This is the hand lever of a ratchet tensioner. Distances are from the axis of the barrel that it turns on.

- Barrel: 33.7 mm across, with a 34.35 mm seat that must pass through the lever at assembly.
- Toothed wheel on the barrel: 66 mm across, 14 mm wide, pressed and pinned on. It keeps the lever from sliding along the barrel.
- Pawl: 13 mm wide, on a 10 mm pin at 58 mm. It reaches 21 mm behind the pin, and its thumb wings stand out above and below.
- Detent, on the centreline behind the pawl: a plunger 7.7 mm across and 20 mm long, its nose at 75.7 mm, backing off 3 mm. Its spring is 7 mm across and 14.6 mm long as fitted.

A pull of 445 N must give at least 133 Nm. The lever may reach 400 mm. Drivers carry several tools, so mass counts. It lives outdoors; 30,000 a year.

133 Nm from 445 N needs the hand 299 mm out. I end the lever at 356 mm, which puts the hand near 330 mm and gives 147 Nm.

It is one C45 drop forging, made lying on its side. Dies pay at this volume, and one piece avoids welded cheeks.

The head is 31 mm wide. A 15 mm fork is milled through it from edge to edge, so the pawl's wings stand free, and it leaves two 8 mm cheeks; the wheel between them keeps the lever in place. The cheeks are bored 34.5 mm to pass the seat. The fork ends at 80 mm, 1 mm behind the pawl's reach.

An 8 mm pocket, drilled from the fork's root to 110 mm, guides the plunger and seats the spring. The pin hole is 10.2 mm.

The arm narrows to about 15 mm thick, and a recess in each side leaves a 6 mm web. That saves mass where bending is only about 30 MPa.

CAD program (FreeCAD, mm):

```python
"""Handle."""

import FreeCAD as App
import Part
from FreeCAD import Vector
from math import degrees, radians, sin, sqrt, tan

DRAFT = 5  # degrees, on the outer walls; the recesses have 2 more
HANDLE_L, HEAD_R, HEAD_W, NECK_R, HANDLE_EDGE = 356, 35, 31, 30, 2
ARM_OUTLINE = [(0, 30, 0), (130, 19, 600), (225, 14, 600), (HANDLE_L, 18.5, 17)]  # x, half depth, corner radius
ARM_SIDE = [(-HEAD_R - 1, HEAD_W / 2, 0), (95, HEAD_W / 2, 400), (225, 6.5, 1200), (HANDLE_L + 1, 9.5, 0)]  # x, half width, radius
RECESS = [(116, 14, 12), (225, 8.5, 600), (HANDLE_L - 5.5, 13, 11.5)]  # in both sides, at its floor
ARM_WEB, RECESS_R, RECESS_EDGE = 6, 3, 1
FORK_W, FORK_END, CHEEK_BORE = 15, 80, 34.5
FORK_R = 3.2  # corners of the fork's root
PIVOT_AT, PIVOT_HOLE = 58, 10.2
POCKET_D, POCKET_END, DRILL_POINT = 8, 110, 118
POINT_SLOPE = 1 / tan(radians(DRILL_POINT / 2))
X, Y, Z = Vector(1, 0, 0), Vector(0, 1, 0), Vector(0, 0, 1)


def symmetric(half):
    """The edges of an outline that is symmetric about x, from the corners (x, y, radius) of its upper half, left to right.

    They run counterclockwise and end with the line that closes the left end.
    """
    corners = [(x, -y, r) for x, y, r in half] + half[::-1]
    points = [Vector(x, y, 0) for x, y, _ in corners]
    count = len(points)
    arcs = []
    for i, (_, _, r) in enumerate(corners):
        back = (points[i - 1] - points[i]).normalize()
        ahead = (points[(i + 1) % count] - points[i]).normalize()
        half_angle = back.getAngle(ahead) / 2
        reach = r / tan(half_angle)
        middle = points[i] + (back + ahead).normalize() * (r / sin(half_angle) - r)
        arcs.append((points[i] + back * reach, middle, points[i] + ahead * reach))
    edges = []
    for i, (start, middle, end) in enumerate(arcs):
        if corners[i][2]:
            edges.append(Part.Arc(start, middle, end).toShape())
        edges.append(Part.LineSegment(end, arcs[(i + 1) % count][0]).toShape())
    return edges


def arm_and_head():
    """The edges of the arm's outline, counterclockwise, with the round head blended into it."""
    (x0, y0, _), (x1, y1, _) = ARM_OUTLINE[:2]
    along = Vector(x1 - x0, y1 - y0, 0).normalize()
    outward = Vector(-along.y, along.x, 0)
    rise = outward.dot(Vector(x0, y0, 0)) + NECK_R
    centre = outward * rise + along * sqrt((HEAD_R + NECK_R) ** 2 - rise**2)
    on_arm = centre - outward * NECK_R
    on_head = centre * (HEAD_R / (HEAD_R + NECK_R))
    middle = centre + (on_arm + on_head - centre * 2).normalize() * NECK_R

    def below(point):
        return Vector(point.x, -point.y, 0)

    arm = symmetric([(on_arm.x, on_arm.y, 0)] + ARM_OUTLINE[1:])[:-1]
    return arm + [
        Part.Arc(on_arm, middle, on_head).toShape(),
        Part.Arc(on_head, Vector(-HEAD_R, 0, 0), below(on_head)).toShape(),
        Part.Arc(below(on_head), below(middle), below(on_arm)).toShape(),
    ]


def drafted(outline, height, angle=DRAFT):
    """A smooth outline raised from the parting plane, its walls leaning in."""
    walls = []
    for edge in outline:
        first, last = edge.FirstParameter, edge.LastParameter
        start = edge.valueAt(first)
        inward = Z.cross(edge.tangentAt(first))
        lean = inward * (height * tan(radians(angle))) + Z * height
        slant = Part.LineSegment(start, start + lean).toShape()
        if isinstance(edge.Curve, Part.Circle):
            walls.append(slant.revolve(edge.Curve.Center, edge.Curve.Axis, degrees(last - first)))
        else:
            walls.append(slant.extrude(edge.valueAt(last) - start))
    rim = [e for wall in walls for e in wall.Edges if e.CenterOfMass.z > 0.9 * height]
    floor = Part.Face(Part.Wire(outline))
    top = Part.Face(Part.Wire(rim))
    shell = Part.makeShell([floor, top] + walls)
    shell.sewShape()
    # the faces must point out of the solid
    if shell.Volume < 0:
        shell.reverse()
    return Part.makeSolid(Part.makeShell(shell.Faces))


def make_handle_blank():
    """As forged: a solid head, and a tapered arm with a recess in each side."""
    side = Part.Face(Part.Wire(symmetric(ARM_SIDE))).rotated(Vector(), X, 90)
    side = side.translated(Y * -(HEAD_R + 1)).extrude(Y * (2 * (HEAD_R + 1)))
    blank = drafted(arm_and_head(), HEAD_W / 2 + 1).common(side)
    rim = [e for e in blank.Edges if e.BoundBox.ZMin > 1 and e.BoundBox.XLength > 0.1]
    blank = blank.makeFillet(HANDLE_EDGE, rim)

    recess = drafted(symmetric(RECESS), HEAD_W / 2, -DRAFT - 2)
    recess = recess.makeFillet(RECESS_R, [e for e in recess.Edges if e.BoundBox.ZMax < 0.1])
    recess = recess.translated(Vector(0, 0, ARM_WEB / 2))

    def on_recess(edge):
        middle = Part.Vertex(edge.valueAt((edge.FirstParameter + edge.LastParameter) / 2))
        return middle.distToShape(recess)[0] < 0.001

    blank = blank.cut(recess)
    rim = [e for e in blank.Edges if e.BoundBox.ZMin > ARM_WEB / 2 + RECESS_R and on_recess(e)]
    blank = blank.makeFillet(RECESS_EDGE, rim)
    return blank.fuse(blank.mirror(Vector(), Z))


fork = Part.makeBox(
    2 * FORK_END, 2 * (HEAD_R + 1), FORK_W, Vector(-FORK_END, -HEAD_R - 1, -FORK_W / 2)
)
fork = fork.makeFillet(FORK_R, [e for e in fork.Edges if e.BoundBox.YLength > 1])
cheek_bore = Part.makeCylinder(CHEEK_BORE / 2, 2 * HEAD_W, Vector(0, 0, -HEAD_W))
pivot_hole = Part.makeCylinder(PIVOT_HOLE / 2, 2 * HEAD_W, Vector(PIVOT_AT, 0, -HEAD_W))
pocket = Part.Face(
    Part.makePolygon([
        Vector(FORK_END - 1, 0, 0),
        Vector(POCKET_END + POCKET_D / 2 * POINT_SLOPE, 0, 0),
        Vector(POCKET_END, POCKET_D / 2, 0),
        Vector(FORK_END - 1, POCKET_D / 2, 0),
        Vector(FORK_END - 1, 0, 0),
    ])
).revolve(Vector(), X, 360)

result = make_handle_blank().cut(fork).cut(cheek_bore).cut(pivot_hole).cut(pocket)
Part.show(result)
```
